Design the rudder of a 6 kg survey aircraft; 60 a year. It swings 25° each way and meets air at up to 25 m/s, which puts about 0.1 N m on its hinge.

The hinge line runs between two ribs whose faces are 193 mm apart. Each rib has a bush whose flange stands 0.5 mm proud, and a 2 mm pin that enters the rudder by 12 mm. Heights are from the lower rib's face. The surface continues the fin's: at heights 1, 17, 95 and 192 mm it is 8, 10, 13 and 12 mm thick on the hinge line, and the trailing edge lies about 28, 40, 55 and 61 mm behind it. A fixed post stands 9 mm ahead of the hinge line, and the fin's skins, 1 mm thick, end 4.6 mm ahead of it. A horn 1.9 mm thick enters from the right, at heights 63.6 to 65.5 mm, with a tab from 6 to 18 mm behind the hinge. It works outdoors.

A rudder this slim has no room for ribs and skins, so I make it solid. Cedar is light and routes cleanly; the blank is cut from both sides, then drilled for its pins in a jig and painted white against the weather.

The nose is a half circle about the hinge line. Its gap to the fin therefore stays the same through the whole 25° each way. At its thickest the nose reaches 6.7 mm forward, which clears the post by more than 2 mm and the edges of the fin's skins by about 0.8 mm. The trailing edge is 2 mm thick, so that it survives handling.

The body is 191 mm long, 1 mm short of each rib: half of that is for the bush's flange and half is float for paint and cold. Pin holes are 2.1 mm wide and 13 mm deep, which leaves room for glue. The horn's pocket is 2.1 mm wide and stops 1.5 mm short of the mid-plane, so it doesn't cut through the thin section.

The part in build123d (millimetres):

```python
"""Rudder, in the aircraft's axes: x to the left from the fin's mid-plane, y aft, z up. The hinge line is at y = 1296 and the lower rib's face at z = 131."""

import math
from itertools import accumulate
from build123d import *

WALL = 1.0
EDGE = 1.0  # half the thickness of every trailing edge
PLAY = 0.1  # each side of a tab in its slot
FIN = [  # z, leading edge, trailing edge, half thickness
    (98, 930, 1256, 26), (110, 950, 1284, 21), (122, 975, 1312, 15.5), (135, 1008, 1327, 12), (148, 1052, 1336, 10.5), (171, 1099, 1343, 9.5),
    (200, 1135, 1348, 9), (226, 1159, 1351, 8.5), (268, 1191, 1354, 7.5), (313, 1214, 1357, 6.5), (335, 1227, 1358, 5.5), (346, 1241, 1358, 4), (351, 1258, 1355, 2.4)]
RUDDER_Y = 1296
RUDDER_Z = (131, 324)
END_GAP = 1  # at each end of a control surface: a bush's flange, and 0.5 of float for paint and cold
SERVO_RISE = 14
RUDDER_BAY = (1214.5, 178, 8.7)  # y, z, and the cover's face from the middle of the fin
ARM_TOP = 4.5
HORN_T, HORN_TAB, HORN_FLOOR = 1.9, (6, 18), 1.5
PIN_D = 2
PIN_DEPTH = 12


def read(rows, s):
    """The row at s, on smooth curves through the rows that never overshoot them."""
    rates = [[(v - u) / (b[0] - a[0]) for u, v in zip(a, b)] for a, b in zip(rows, rows[1:])]
    slopes = [rates[0], *([2 * p * q / (p + q) if p * q > 0 else 0 for p, q in zip(a, b)] for a, b in zip(rates, rates[1:])), rates[-1]]
    k = max(0, min(len(rows) - 2, sum(r[0] <= s for r in rows) - 1))
    h = rows[k + 1][0] - rows[k][0]
    t = (s - rows[k][0]) / h
    return [(1 + 2 * t) * (1 - t) ** 2 * a + t * (1 - t) ** 2 * h * p + t * t * (3 - 2 * t) * b + t * t * (t - 1) * h * q
            for a, b, p, q in zip(rows[k], rows[k + 1], slopes[k], slopes[k + 1])]


def stations(rows, a, b, count):
    """Places from a to b at even steps along the outline."""
    fine = [read(rows, a + (b - a) * k / 150) for k in range(151)]
    run = [0, *accumulate(math.hypot(v[0] - u[0], max(abs(q - p) for p, q in zip(u[1:4], v[1:4]))) for u, v in zip(fine, fine[1:]))]
    return [read([(s, r[0]) for s, r in zip(run, fine)], run[-1] * k / count)[1] for k in range(count + 1)]


def spline(points, tangents=None):
    return Edge.make_spline([Vector(p) for p in points], tangents, parameters=list(range(len(points))), scale=False)


def rod(d, start, way, length):
    return Solid.make_cylinder(d / 2, length, Plane(start, z_dir=way))


def naca(u):
    return 10 * (0.2969 * math.sqrt(u) - 0.126 * u - 0.3516 * u * u + 0.2843 * u ** 3 - 0.1036 * u ** 4)


def full(u):
    """The fin's section, which is fuller aft than the wing's."""
    return naca(u) if u < 0.3 else 1 - ((u - 0.3) / 0.7) ** 2.2


def foil(chord, thick, camber, side, wall=0.0, shape=naca):
    """One side of an aerofoil as (distance, height), inside a wall."""
    arch = lambda u: (0.8 * u - u * u) / 0.16 if u < 0.4 else (0.2 + 0.8 * u - u * u) / 0.36
    high = lambda u: thick * shape(u) + side * camber * arch(u) + EDGE * math.sqrt(u)
    points = [(wall, 0)]
    for k in range(1, 19):
        u = (1 - math.cos(k * math.pi / 36)) * (1 - 1.5 * (wall > 0) / chord)
        slope = math.atan2(high(u) - high(u - 1e-4), chord * 1e-4)
        points.append((max(chord * u + wall * math.sin(slope), wall + 0.8 * chord * u), max(high(u) - wall * math.cos(slope), 0.3 - max(wall - WALL, 0))))
    return points


def fin_points(z, wall=0.0):
    """One side of the fin at z, as (y, half thickness)."""
    (_, y0, y1, thick), a, b = read(FIN, z), read(FIN, z - 0.5), read(FIN, z + 0.5)
    y0, y1 = y0 + wall * (math.hypot(1, b[1] - a[1]) - 1), y1 - wall * (math.hypot(1, b[2] - a[2]) - 1)
    return [(y0 + s, h) for s, h in foil(y1 - y0, thick, 0, 1, wall, full)]


def hinged_section(upper, lower, hinge, place):
    """A control surface's section: both sides from the hinge line aft, and a nose of arcs about that line."""
    at = lambda radius, angle: place(hinge[0] - radius * math.sin(math.radians(angle)), hinge[1] + radius * math.cos(math.radians(angle)))
    top, bottom = upper[0][1] - hinge[1], hinge[1] - lower[0][1]
    if abs(top - bottom) < 1e-6:
        nose = [Edge.make_three_point_arc(at(top, 0), at(top, 90), at(top, 180))]
    else:
        nose = [Edge.make_three_point_arc(at(top, 0), at(top, 35), at(top, 70)), Edge.make_line(at(top, 70), at(bottom, 110)),
                Edge.make_three_point_arc(at(bottom, 110), at(bottom, 145), at(bottom, 180))]
    return Wire([*nose, spline([place(*p) for p in lower]), Edge.make_line(place(*lower[-1]), place(*upper[-1])), spline([place(*p) for p in upper[::-1]])])


def behind(points, y):
    return [tuple(read(points, y + (points[-1][0] - y) * k / 4)) for k in range(5)]


def horn_slot(plane):
    """The pocket for a horn's tab; the plane is the horn's own."""
    with BuildPart() as pocket:
        with BuildSketch(Plane(plane.from_local_coords((sum(HORN_TAB) / 2, HORN_FLOOR, HORN_T / 2)), plane.x_dir, plane.y_dir)):
            SlotCenterToCenter(HORN_TAB[1] - HORN_TAB[0], HORN_T + 2 * PLAY)
        extrude(amount=12)
    return pocket.part


def rudder_horn():
    return Plane((0, RUDDER_Y, RUDDER_BAY[1] + SERVO_RISE + ARM_TOP - HORN_T), (0, 1, 0), (0, 0, 1))


def pin_holes(a, b):
    """Where each hinge pin enters a surface whose hinge runs from a to b, and its way in."""
    way = (Vector(b) - Vector(a)).normalized()
    return [(Vector(a) + way * END_GAP, way), (Vector(b) - way * END_GAP, -way)]


def rudder_pins():
    return pin_holes(*((0, RUDDER_Y, z) for z in RUDDER_Z))


def rudder_blank():
    sections = []
    for z in stations(FIN, RUDDER_Z[0] + END_GAP, RUDDER_Z[1] - END_GAP, 12):
        side = behind(fin_points(z), RUDDER_Y)
        sections.append(hinged_section(side, [(y, -h) for y, h in side], (RUDDER_Y, 0), lambda y, h: (h, y, z)))
    return Solid.make_loft(sections)


with BuildPart() as rudder:
    add(rudder_blank())
    add(horn_slot(rudder_horn()), mode=Mode.SUBTRACT)
    add([rod(PIN_D + PLAY, at, way, PIN_DEPTH + 1) for at, way in rudder_pins()], mode=Mode.SUBTRACT)

result = rudder.part
```
